On a servo motor's shaft, one nut at the tail clamps resolver, brake hub and rear bearing together. Between bearing and hub a spacer has to pass the force on.

Measured along the shaft from the bearing's rear face:
- bearing inner ring at 0, 10 mm bore, 15.1 mm outside;
- a shim, 10 x 14 x 0.5 mm, starts at 14.5, and the brake hub follows; the spacer's length helps to set the brake's 0.25 mm gap;
- the shaft is 9.9 mm here, and the spacer slides on over a key whose top lies 4.8 mm from the axis;
- around it stands the fixed brake magnet, 16.5 mm bore;
- clamping force about 2.5 kN, speed 9,000 rpm.

Make 5,000 a year.

A plain ring is enough: 10 mm bore, 14 mm outside, 14.5 mm long. It is drilled, bored and parted from 11SMnPb30 bar, which cuts quickly, and then faced to length, because length is the one dimension that the brake gap feels.

The bore fits the 9.9 mm shaft closely enough to centre the ring and still passes over the key, with 0.1 mm to spare at the key's corners. At 14 mm the outside stays within the bearing's inner ring, so it cannot touch the seal, and clears the brake magnet by 1.25 mm all round.

All edges are broken by 0.3 mm. That leaves an end face of 53 mm², which 2.5 kN loads to 47 MPa. Plain steel needs no hardening for that.

The model, in CadQuery:

```python
"""Bearing sleeve. Passes the nut's force on to the rear bearing's inner ring"""

import cadquery as cq

PLATE = 7
HOUSING_L = 136
STEP_L = 7
WALL_LIP = 2
REAR_BEARING = (10, 26, 8)
HUB_SEAT = 163
SLEEVE_D = 14
SHIM_T = 0.5
JOINT_Z = -PLATE - HOUSING_L
WALL_Z = JOINT_Z - STEP_L
REAR_BEARING_Z = WALL_Z + WALL_LIP
SLEEVE_L = REAR_BEARING_Z + HUB_SEAT - SHIM_T

bore = REAR_BEARING[0]
d = SLEEVE_D
edge = 0.3

result = (
    cq.Workplane("XY")
    .circle(d / 2)
    .circle(bore / 2)
    .extrude(SLEEVE_L)
    .edges("%CIRCLE")
    .chamfer(edge)
)
```
